The coolant tank of a grinder has a hinged lid of 2 mm steel sheet, weighing about 2 kg, and this handle lifts it for cleaning. It stands on the strip between the lid's front edge, 344 mm from the hinge, and the slot for the drain hose, which ends 288 mm from the hinge. A gloved hand may pull with 100 N when dried sludge holds the lid, splashes are constant, and 300 handles are made a year.

The strip in front of the hose slot is only 56 mm deep, so the handle is a bow of round bar standing upright along it, parallel to the lid's front edge. The bar takes 8 mm of that depth and leaves the rest to the fingers.

The legs are 100 mm apart between centres, and the bar's centre is 40 mm above the lid. That gives an opening 92 mm wide and 36 mm high. Between its bends the grip is straight for 72 mm, which takes three gloved fingers of about 24 mm each, but not four. Three are enough to pull with 100 N.

With the pull in the middle, and taking the legs as giving no help, 100 N x 100 mm / 4 = 2.5 N m. On an 8 mm bar that is 50 MPa, far below the 235 MPa yield of the steel.

S235 bar bends cold and welds readily to the lid. Two bends of 14 mm radius on the centre line leave legs with 26 mm of straight bar, whose square ends stand flat on the sheet. Lid and handle are painted together.

The part in OpenSCAD (millimetres):

```openscad
// Lid handle.

$fn = 96;

span = 100;     // between the centre lines of the legs
height = 40;    // to the centre line of the grip
d = 8;
radius = 14;    // of the bends, on the centre line
eps = 0.01;

module leg() {
    translate([span / 2, 0, 0])
        cylinder(d = d, h = height - radius + eps);
}

module bend() {
    translate([span / 2 - radius, 0, height - radius])
        rotate([90, 0, 0])
            rotate_extrude(angle = 90)
                translate([radius, 0])
                    circle(d = d);
}

module grip() {
    translate([0, 0, height])
        rotate([0, 90, 0])
            cylinder(d = d, h = span - 2 * radius + 2 * eps, center = true);
}

union() {
    grip();
    for (side = [0, 1])
        mirror([side, 0, 0]) {
            leg();
            bend();
        }
}
```
